Needed: 2,000 a year of a part that hangs in the rotating turret of a small robot arm, and pulls it down onto a thrust bearing by way of a disc spring.

All heights are from the underside of the hold-down bearing.

- Hold-down bearing, 20 x 27 x 4 mm, at 0 to 4 mm. It stands still in height and carries this part by its outer ring, whose end face is 25.4 to 27 mm across. The inner ring, 22.2 mm outside, doesn't turn.
- Upper race of the thrust bearing: 30 mm bore, at 4.5 to 7.7 mm, to be centred by this part.
- Turret floor: 7.7 to 9.6 mm.
- Disc spring on the floor: 46.5 x 30.5 x 0.6 mm, 1.5 mm high when free. Its inner edge must be held 0.75 mm above the floor, where it pushes up with about 150 N.
- Foot's face at -3.3 mm; servo case at 13.9 mm.

The spring pushes this part up and the bearing holds it back, so it needs a flange above and an inward lip below. The length between them sets the spring: 9.6 + 0.75 = 10.35 mm from lip to flange. Nothing has to be adjusted.

The flange is 34 mm across, 1.75 mm a side over the spring's inner edge. The lip is 2 mm thick with a 24.5 mm bore. It supports the whole end of the outer ring and clears the inner one by over 1 mm.

Outside, the neck is 29.95 mm, which centres the 30 mm race with 0.05 mm of play. Inside, the seat is 26.99 mm for a light press, and the mouth above it is 27.3 mm, so the bearing drops in freely until the last 4 mm. The wall left is 1.3 mm, ample for 150 N of pull.

All these are round and must run true, so I turn it from 6061-T6 bar: first the outside, then the bore, held by the neck. It stays bare for the fits.

The model, in build123d:

```python
"""Waist cup. Hangs through the turret's floor and centres the upper race; the counter bearing's outer ring lies on its lip, at z = 0"""

from build123d import *

T = 1.9
SERVO_H = 42.9
EAR_T = 2.5
EAR_HEIGHT = 26.8
SERVO_BOTTOM = -EAR_HEIGHT - EAR_T
SPLINE_TOP = SERVO_BOTTOM + SERVO_H
HORN_WEB = 2
HORN_TOP = SPLINE_TOP + HORN_WEB  # every horn seats on the end of its spline
THRUST_BORE = 30
THRUST_H = 11
COUNTER_D = 27
COUNTER_W = 4
SPRING_FITTED = 0.75
FOOT_H = 23.5
TURRET_Z = FOOT_H + THRUST_H
STANDOFF_L = 12
WAIST_Z = TURRET_Z + STANDOFF_L + T
HUB_H = WAIST_Z - HORN_TOP - FOOT_H
HUB_HEAD_T = 2
COUNTER_Z = FOOT_H + HUB_H - HUB_HEAD_T - COUNTER_W
CUP_D = THRUST_BORE - 0.05
CUP_FLANGE_D = 34
CUP_FLANGE_T = 1.5
CUP_CHAMFER = 0.4
CUP_SEAT, CUP_MOUTH, CUP_LIP_D, CUP_LIP_T = COUNTER_D - 0.01, COUNTER_D + 0.3, 24.5, 2
CUP_NECK = TURRET_Z + T + SPRING_FITTED - COUNTER_Z  # from lip to flange: this length sets the spring


def outline(*corners):
    """A polygon through corners (x, y) or (x, y, radius)."""
    points = [c[:2] for c in corners]
    if sum(a[0] * b[1] - a[1] * b[0] for a, b in zip(points, points[1:] + points[:1])) < 0:
        points.reverse()
    with BuildSketch() as sketch:
        Polygon(*points, align=None)
        for x, y, radius in (c for c in corners if len(c) == 3):
            fillet(sketch.vertices().sort_by_distance((x, y, 0))[0], radius)
    return sketch.sketch


top = CUP_NECK + CUP_FLANGE_T
with BuildPart() as cup:
    with BuildSketch(Plane.XZ):
        add(outline((CUP_LIP_D / 2, -CUP_LIP_T), (CUP_D / 2 - CUP_CHAMFER, -CUP_LIP_T), (CUP_D / 2, CUP_CHAMFER - CUP_LIP_T), (CUP_D / 2, CUP_NECK),
                    (CUP_FLANGE_D / 2, CUP_NECK), (CUP_FLANGE_D / 2, top), (CUP_MOUTH / 2 + CUP_CHAMFER, top), (CUP_MOUTH / 2, top - CUP_CHAMFER),
                    (CUP_MOUTH / 2, COUNTER_W + 1), (CUP_SEAT / 2, COUNTER_W), (CUP_SEAT / 2, 0), (CUP_LIP_D / 2, 0)))
    revolve(axis=Axis.Z)

result = cup.part
```
